Six guides for each robot, 360 a year. Four steer the battery tray as it slides in and out by hand, and two do the same for a removable hatch.

Take the robot's centreline as y = 0 and the deck's top as height 0. The sliding edges are 4 mm steel or plastic sheet, lying on the deck and ending at y = ±132. The deck has clearance holes for M5 at y = ±142, in pairs 60 mm apart along the slide. Screws can come only from below.

The battery's flanks stand at y = ±120 above the tray, and the frame pillars beside the guides begin at y = ±155. Two more, between the tray's front and rear guides, begin at y = ±140. The tray with its battery weighs 34 kg and rests on the deck. Allow for a 1 g upward jolt, 100 N at a guide: the load isn't shared evenly, as its middle lies 90 mm from the rear pair and 125 mm from the front pair. No grease, please: there are electronics all round.

The deck carries the weight, so the guide only has to steer the sheet's edge and keep it down. A block with a step in its lower inner edge does both.

Acetal slides dry against steel and plastic, which meets the ban on grease. The block is sawn from 24 by 16 mm bar, 90 mm long, and the step is milled. The step is 4.8 mm high and 6.5 mm deep. That gives a 4 mm sheet 0.8 mm of play in height and 0.5 mm at its edge, enough to slide by hand without jamming.

The lip above the step is 11.2 mm thick. With 100 N at its tip it sees 100 × 6.5/(90 × 11.2²/6) = 0.3 MPa. Two M5 threads run right through, 60 mm apart and 4 mm off the middle, away from the step. At 24 mm wide, the block keeps 6 mm from the battery and 5 mm from the pillars beside it.

The model, in CadQuery:

```python
"""Rail block, as it stands on the left side; turned half round, it serves the right.

z = 0 is the deck's top. y = 0 is the block's own middle, 138 mm from the robot's centreline, and the step at -y faces that line.
"""

import cadquery as cq

TRAY_T = 4
RAIL = (90, 24, 16)
RAIL_LIP = 6.5
RAIL_PITCH = 60
RAIL_SCREW_Y = 4

RAIL_GAP = TRAY_T + 0.8

result = (
    cq.Workplane("YZ")
    .moveTo(-RAIL[1] / 2, RAIL_GAP)
    .lineTo(RAIL_LIP - RAIL[1] / 2, RAIL_GAP)
    .lineTo(RAIL_LIP - RAIL[1] / 2, 0)
    .lineTo(RAIL[1] / 2, 0)
    .lineTo(RAIL[1] / 2, RAIL[2])
    .lineTo(-RAIL[1] / 2, RAIL[2])
    .close()
    .extrude(RAIL[0] / 2, both=True)
    .copyWorkplane(cq.Workplane("XY", origin=(0, 0, RAIL[2])))
    .pushPoints([(x, RAIL_SCREW_Y) for x in (RAIL_PITCH / 2, -RAIL_PITCH / 2)])
    .hole(5)
)
```
